Design the insulating body of a plug-in outlet, 3,000 a year. Datum: outlet middle, cover face z 0.

Copper tabs 40 x 2.5 stand at (−19, −36), (0, 36), (19, −36), (38, 36) to z 14; earth, 2 thick, at (−38, 36) to z 18. Live necks are taped, 4.5 x 42, to z 2.5; taped steps reach z 1.5. Jaws 35 wide, 5.5 thick, enter in shrouds 22 x 50 outside, 12 x 47 inside, down to z 15. Keep fingers off copper and 1 mm wires from crossing. Copper reaches 100 °C.

M4 threads: (±46, 75), (−46, −75), (46, −70). Gasket: 1.5, squeezed to 1. Lid: inside 112 x 173 from z 16.5, roof z 22.9; 9 mm eyes on 5 mm pins at x ±43, y 94.5, z 13, with 1.35 each side for rings. Its 16 x 1.1 tongue, outer face y −82.3, hangs to z 10.9, with a 4 x 3.5 window from z 12.4.

Hot copper and live parts call for a stiff, flame-retardant insulator: PBT-GF30 V0, injection moulded, since one piece must hold slots, hinge and catch.

The deck is at z 22.5, so live tips lie 8.5 mm down in slots 7 x 37. These admit the jaws; that they stop a finger is to be tested. Grooves in the slots' ends centre each tab with 0.3 mm of play. A floor, 1 mm thick from z 2, clears the taped steps by 0.5 and closes round the necks to about 0.6 or less, too little for a 1 mm wire.

Recesses 24 x 52 round the slots' 2 mm walls take the shrouds. The outer walls are also 2 mm, with a rib between the rows. A rim of 111.4 x 171 fits inside the lid.

Feet round the screws stop the gasket at 1 mm. Two forks, 11.7 mm between cheeks, hold eyes and rings. A nib 2.4 wide bites 0.8 mm into the tongue's window.

The part in build123d (millimetres):

```python
"""Outlet base."""

from math import radians, tan
from build123d import *

HEIGHT = 115
LIP_OUT = 24.5
BAR_T, EARTH_T, BAR_H = 4, 2, 58
WRAP_T, BINDING_T = 0.5, 0.75
JOINT_T = 1
PAD_SET = 0.75
TAB_PITCH, ROW_Y = 19, 36
TAB_T = 2.5
TAB_W = 40
TAB_TOP, EARTH_LEAD = 14, 4  # above the cover, which leaves 11 of bare copper for a jaw; the earth tab makes first
STEP_GAP = 0.5  # a tab's taped step passes clear of the neighbouring bar's tape, and of the base above it
OUTLET_W, OUTLET_L, OUTLET_R, DRAFT = 116, 177, 5, 1
LID_H = 8
LID_T, ROOF_T = 2, 1.6  # skirt and roof
KNUCKLE_X = 43
KNUCKLE_W = 9
KNUCKLE_R = 4.5
HINGE_Z = 13  # low, so that the open lid sinks between the cover's lips and a box seats over it
KNUCKLE_GAP = 1.5
LUG_W = 3
LUG_BORE = 5.1
RING_ROOM = 1.35
BASE_T, RIB_T, RIB_FOOT, ROOT_R, RIM_PLAY, RIM_SWING, DECK_GAP = 2, 1.4, 6, 0.6, 0.3, 1, 0.4
RECESS = (24, 52, 4)  # across, along, corner radius; five recesses take the shrouds of the box's jaws
RECESS_Z = 14  # their floors
SLOT = (7, 42, 1.5)
SLOT_LEAD, MOUTH_LEAD = 0.8, 0.4  # chamfers lead the shroud on and the jaw in
FLOOR_T, NECK_PLAY, NECK_FLARE = 1, 0.4, 20  # a floor closes each slot round its tab's neck, so that no wire of 1 mm gets from one tab to another
GUIDE_L, GUIDE_PLAY = 2.5, 0.3  # each end of a slot is thickened and grooved to centre the tab
WELL_X, WELL_Y, WELL_D, WELL_WALL, WELL_FLOOR, WELL_R = 46, 75, 9, 1.5, 3, 0.4
WELL_KEY = 5  # one screw is out of the pattern, so the base fits one way only
GASKET_T = 1.5
GASKET_SET = 1
TONGUE_T = 1.1
TONGUE_L = 12
TONGUE_GAP = 1.2
CATCH_PORT, SHUT_OFF = (19, 5, 1), 3  # its opening in the deck, and that opening's draft
EYE_BAR = 1.5
NIB_W = 2.4
NIB_BITE = 0.8
NIB_LAND = 0.5
M4_CLEAR = 4.8
MID_Z = HEIGHT / 2
TOP_Z = HEIGHT - LIP_OUT  # the top cover's outer face
WRAPPED_T = BAR_T + 2 * WRAP_T
LEAF_T = JOINT_T - WRAP_T
STACK_PITCH = WRAPPED_T + LEAF_T
STACK_W = 3 * STACK_PITCH + WRAPPED_T
STACK_X = EARTH_T / 2  # the middle of the four live bars
SIDE_X = (STACK_W + EARTH_T) / 2 + BINDING_T + PAD_SET
EARTH_X = EARTH_T / 2 - SIDE_X
BAR_X = [STACK_X + k * STACK_PITCH for k in (-1.5, -0.5, 0.5, 1.5)]  # N, L1, L2, L3
BAR_TOP = MID_Z + BAR_H / 2 - TOP_Z  # the tabs' heights count from the top cover's outer face
STEP_Z = BAR_TOP + WRAP_T + STEP_GAP + JOINT_T
SLOT_FOOT = STEP_Z + TAB_T + JOINT_T + STEP_GAP
SLOT_FLOOR = SLOT_FOOT + FLOOR_T
SEAT_X = (BAR_T - TAB_T) / 2
TABS = {  # root x, blade x, row y
    "PE": (EARTH_X, -2 * TAB_PITCH, ROW_Y),
    "N": (BAR_X[0] - SEAT_X, -TAB_PITCH, -ROW_Y),
    "L1": (BAR_X[1] - SEAT_X, 0, ROW_Y),
    "L2": (BAR_X[2] + SEAT_X, TAB_PITCH, -ROW_Y),
    "L3": (BAR_X[3] + SEAT_X, 2 * TAB_PITCH, ROW_Y),
}
LIVE = ("N", "L1", "L2", "L3")
SLOTS = [(blade, y) for _, blade, y in TABS.values()]
WELLS = [(-WELL_X, -WELL_Y), (-WELL_X, WELL_Y), (WELL_X, WELL_Y), (WELL_X, WELL_KEY - WELL_Y)]
SEAM_Z = LIP_OUT - LID_H
DECK_Z = LIP_OUT - ROOF_T - DECK_GAP
RIM_W, RIM_L = OUTLET_W - 2 * (LID_T + RIM_PLAY), OUTLET_L - 2 * (LID_T + RIM_SWING)
HINGE_Y = OUTLET_L / 2 + KNUCKLE_GAP + KNUCKLE_R
FORK_GAP = KNUCKLE_W + 2 * RING_ROOM
FORK_OUTSIDE = KNUCKLE_X + FORK_GAP / 2 + LUG_W
TONGUE_Y = BASE_T + TONGUE_GAP - RIM_L / 2  # its face toward the nib
TONGUE_ROOT = LIP_OUT - ROOF_T
CATCH_Z = TONGUE_ROOT - TONGUE_L + EYE_BAR
ON = (Align.CENTER, Align.CENTER, Align.MIN)


def lean(height, angle):
    return height * tan(radians(angle))


def tab_sizes(pole):
    """A tab's thickness and its height."""
    return (TAB_T, TAB_TOP) if pole in LIVE else (EARTH_T, TAB_TOP + EARTH_LEAD)


def drafted(size, wall, start, end, angle):
    """A rounded prism, (across, along, radius) with a wall round it at height start, that narrows by the angle toward height end."""
    across, along, radius = size
    with BuildPart() as prism:
        with BuildSketch(Plane.XY.offset(start)):
            RectangleRounded(across + 2 * wall, along + 2 * wall, radius + wall)
        extrude(amount=end - start)
        draft(prism.faces().sort_by(Axis.Z)[1:-1], Plane.XY.offset(start), angle if end > start else -angle)
    return prism.part


def shroud_recess():
    """The room that runs round a slot's wall, from the deck down."""
    room, wall = drafted(RECESS, 0, DECK_Z, RECESS_Z, DRAFT), drafted(SLOT, BASE_T, DECK_Z, RECESS_Z, -DRAFT)
    with BuildPart() as recess:
        add(room)
        add(wall, mode=Mode.SUBTRACT)
        fillet(recess.edges().group_by(Axis.Z)[0], ROOT_R)
    return recess.part


def recess_cup():
    """What hangs under the deck at each tab: the recess's wall and floor, and the slot's wall, which ends clear of the tab's step."""
    underside = RECESS_Z - BASE_T
    bowl, wall = drafted(RECESS, BASE_T, DECK_Z, underside, DRAFT), drafted(SLOT, BASE_T, SLOT_FOOT, underside, -DRAFT / 2)
    with BuildPart() as cup:
        add(bowl)
        fillet(cup.edges().group_by(Axis.Z)[0], BASE_T + ROOT_R)
        add(wall)
        floor = cup.faces().filter_by(Plane.XY).sort_by(Axis.Z)[1]
        fillet(floor.inner_wires()[0].edges(), ROOT_R)
    return cup.part


def jaw_slot(pole):
    """The room inside a slot's wall: a pocket for the jaw, a groove in each end for the tab's edge, and a flared opening in the floor for its neck."""
    thick, neck = tab_sizes(pole)[0], NECK_PLAY + (JOINT_T if pole in LIVE else 0)
    mouth, floor = (SLOT[0], SLOT[1] - 2 * GUIDE_L, ROOT_R), Plane.XY.offset(SLOT_FLOOR)
    pocket, lead = drafted(mouth, 0, DECK_Z - MOUTH_LEAD, SLOT_FLOOR, DRAFT / 2), drafted(mouth, 0, DECK_Z - MOUTH_LEAD, DECK_Z, -45)
    with BuildPart() as slot:
        add([pocket, lead])
        with BuildSketch(floor):
            Rectangle(thick + 2 * GUIDE_PLAY, TAB_W + 2 * GUIDE_PLAY)
        extrude(amount=DECK_Z - SLOT_FLOOR, taper=-DRAFT / 2)
        with BuildSketch(floor):
            RectangleRounded(thick + 2 * neck, TAB_W + 2 * neck, NECK_PLAY)
        extrude(amount=-FLOOR_T, taper=-NECK_FLARE)
    return slot.part


def catch_port():
    """The opening through which the lid's tongue reaches the nib."""
    port = drafted(CATCH_PORT, 0, DECK_Z, CATCH_Z + NIB_BITE, SHUT_OFF)
    return Pos(0, TONGUE_Y + TONGUE_T / 2) * port


ceiling, foot = DECK_Z - BASE_T, WELL_D / 2 + WELL_WALL
recess, cup = shroud_recess(), recess_cup()
port, slots = catch_port(), [Pos(place) * jaw_slot(pole) for pole, place in zip(TABS, SLOTS)]
with BuildPart() as room:  # the hollow, less the cups, the rib between the rows and the screw wells
    with BuildSketch(Plane.XY.offset(GASKET_SET)):
        RectangleRounded(OUTLET_W - 2 * BASE_T, OUTLET_L - 2 * BASE_T, OUTLET_R - BASE_T)
    extrude(amount=SEAM_Z - BASE_T - GASKET_SET, taper=DRAFT)
    fillet(room.edges().group_by(Axis.Z)[-1], ROOT_R)
    with BuildSketch(Plane.XY.offset(SEAM_Z - BASE_T)):
        RectangleRounded(RIM_W - 2 * BASE_T, RIM_L - 2 * BASE_T, BASE_T / 2)
    extrude(amount=DECK_Z - SEAM_Z, taper=DRAFT)
    with Locations(*SLOTS):
        add(cup, mode=Mode.SUBTRACT)
    with BuildSketch(Plane.XY.offset(RIB_FOOT)):
        Rectangle(OUTLET_W, RIB_T)
    extrude(amount=ceiling - RIB_FOOT, taper=-DRAFT / 2, mode=Mode.SUBTRACT)
    with Locations(*WELLS):
        Cone(foot, foot + lean(DECK_Z, DRAFT), DECK_Z, align=ON, mode=Mode.SUBTRACT)
    rib_ends = room.edges().filter_by_position(Axis.Y, -RIB_T, RIB_T).filter_by_position(Axis.Z, RIB_FOOT + ROOT_R, ceiling - ROOT_R)
    fillet(room.edges().group_by(Axis.Z)[-1] + rib_ends, ROOT_R)
with BuildPart() as well:
    Cone(WELL_D / 2, WELL_D / 2 + lean(DECK_Z, DRAFT), DECK_Z, align=ON)
    fillet(well.edges().sort_by(Axis.Z)[0], WELL_R)
with BuildPart() as lug:  # one cheek of a hinge fork
    with BuildSketch(Plane.YZ):
        back, wall = HINGE_Y + KNUCKLE_R, OUTLET_L / 2 - BASE_T
        Polygon((wall, GASKET_SET), (back + lean(HINGE_Z - GASKET_SET, DRAFT), GASKET_SET), (back, HINGE_Z),
                (HINGE_Y, SEAM_Z - RIM_SWING), (wall, SEAM_Z - RIM_SWING), align=None)
        with Locations((HINGE_Y, HINGE_Z)):
            Circle(KNUCKLE_R)
    extrude(amount=LUG_W, both=True)
    with BuildSketch(Plane.XY.offset(GASKET_SET)), Locations((0, HINGE_Y)):
        Rectangle(LUG_W, 4 * KNUCKLE_R)
    extrude(amount=LIP_OUT, taper=DRAFT / 2, mode=Mode.INTERSECT)
with BuildPart() as base:
    with BuildSketch(Plane.XY.offset(GASKET_SET)):
        RectangleRounded(OUTLET_W, OUTLET_L, OUTLET_R)
    extrude(amount=SEAM_Z - GASKET_SET, taper=DRAFT)
    with BuildSketch(Plane.XY.offset(SEAM_Z)):  # the rim that the lid's skirt laps
        RectangleRounded(RIM_W, RIM_L, OUTLET_R - LID_T)
    extrude(amount=DECK_Z - SEAM_Z, taper=DRAFT)
    ledge = base.faces().filter_by(Plane.XY).sort_by(Axis.Z)[1]
    fillet(ledge.inner_wires()[0].edges() + base.edges().group_by(Axis.Z)[-1], ROOT_R)
    with GridLocations(2 * KNUCKLE_X, 0, 2, 1), GridLocations(FORK_GAP + LUG_W, 0, 2, 1):
        add(lug.part)
    roots = base.edges().filter_by_position(Axis.Y, OUTLET_L / 2 - RIM_PLAY, OUTLET_L / 2).filter_by_position(Axis.Z, GASKET_T, SEAM_Z - BASE_T)
    fillet(roots.filter_by_position(Axis.X, -FORK_OUTSIDE, FORK_OUTSIDE), ROOT_R)
    add(room.part, mode=Mode.SUBTRACT)
    add(port, mode=Mode.SUBTRACT)
    with BuildSketch(Plane.YZ):  # the nib of the catch: 45 degrees to open, 30 to shut
        peak, rim, wall = TONGUE_Y + NIB_BITE, (BASE_T - RIM_L) / 2, (BASE_T - OUTLET_L) / 2
        low, high, step = CATCH_Z + NIB_BITE, CATCH_Z + NIB_BITE + NIB_LAND, SEAM_Z - BASE_T / 2
        Polygon((peak, low), (peak, high), (rim, high + lean(peak - rim, 60)), (rim, step), (wall, step), (wall, low + wall - peak), align=None)
    extrude(amount=NIB_W / 2, both=True)
    with Locations(*SLOTS):
        add(recess, mode=Mode.SUBTRACT)
    crowns = base.faces().filter_by(Plane.XY).group_by(Axis.Z)[-1].sort_by(SortBy.AREA)[:-1]
    chamfer(crowns.edges(), SLOT_LEAD)
    add(slots, mode=Mode.SUBTRACT)
    with Locations(*WELLS):
        Cone(foot, foot + lean(GASKET_SET, DRAFT), GASKET_SET, align=ON)  # feet that limit the gasket's squeeze
        with Locations((0, 0, WELL_FLOOR)):
            add(well.part, mode=Mode.SUBTRACT)
        Hole(M4_CLEAR / 2, DECK_Z)
    with Locations(Plane.YZ), Locations((HINGE_Y, HINGE_Z)):
        Hole(LUG_BORE / 2, OUTLET_W)

result = base.part
```
